- Closes the opening through which an electrician reaches the mains terminals of a wall air conditioner. It must need a tool to open.
- Datum: centre of the opening, on the outer face of the front shell.
- Shell: 3 mm thick; opening 38 wide, 96 high, corners of 4 mm radius.
- Shell's screw boss: 55 mm below the datum, for a 2.9 x 9.5 tapping screw.
- In front: a hinged panel whose inside is 4.5 mm from the shell's face; its side wall is 23.5 mm right of the datum.
- Behind: the terminal block, 14 mm from the shell's face.
- Load: a push by hand. Indoor air, 100 V behind.
- 200,000 a year.

The cover faces live terminals, so it is flame-retardant ABS, injection moulded. One screw is enough if the far end hooks in. A 22 mm wide hook reaches 4 mm behind the opening's upper edge, with 0.3 mm of play behind the 3 mm shell. The screw holds the lower end through a 3.2 mm hole.

The plate is 1.6 mm thick. With a screw head of 2.4 mm it stands 4.0 mm proud, inside the 4.5 mm under the panel. At 44 x 112 mm it overlaps the opening by 3 mm at each side and covers the screw boss below.

So thin a plate would bow between hook and screw. A lip 7 mm deep runs round inside the opening, stiffens it and locates it with 0.4 mm of play. The lip still clears the terminal block by 7 mm.

CAD program (CadQuery, mm):

```python
"""Service cover. The brief's datum, the centre of the opening, is at SERVICE_AT on z = 0, the shell's outer face; y points up and z toward the panel."""

import cadquery as cq

GAP = 0.4
SKIN = 3  # the shell's wall, thick enough to fill from one sprue
SERVICE_AT, SERVICE, SERVICE_SCREW, SERVICE_LIP, SERVICE_HOOK = (364.5, 151), (38, 96), (364.5, 96), 7, (22, 4)
SMALL_CLEAR = 3.2


def rounded(width, height, radius):
    """A rectangle with rounded corners, centred on the origin."""
    return cq.Sketch().rect(width, height).vertices().fillet(radius)


(x, y), (width, height), (hook_w, hook_l) = SERVICE_AT, SERVICE, SERVICE_HOOK
top = y + height / 2

screw_hole = cq.Workplane("XY").moveTo(*SERVICE_SCREW).circle(SMALL_CLEAR / 2).extrude(1.6)
cover = (
    cq.Workplane("XY", origin=(x, y - 5, 0))
    .placeSketch(rounded(width + 6, height + 16, 5))
    .extrude(1.6)
    .cut(screw_hole)
)

# A deep lip stiffens it; the end away from the screw hooks behind the shell
lip = (
    cq.Workplane("XY", origin=(x, y, 0))
    .placeSketch(rounded(width - 2 * GAP, height - 2 * GAP, 4))
    .extrude(-SERVICE_LIP, taper=1)
)
pocket = (
    cq.Workplane("XY", origin=(x, y, 0))
    .placeSketch(rounded(width - 4, height - 4, 2.4))
    .extrude(-SERVICE_LIP, taper=-1)
)
hook = (
    cq.Workplane("YZ", origin=(x, 0, 0))
    .polyline([
        (top - 1, -SKIN - 0.3),
        (top + hook_l - 1.5, -SKIN - 0.35),
        (top + hook_l, -SKIN - 1),
        (top + hook_l, -SKIN - 2.2),
        (top - 1, -SKIN - 2.8),
    ])
    .close()
    .extrude(hook_w / 2, both=True)
)

result = cover.union(lip.cut(pocket)).union(hook)
```
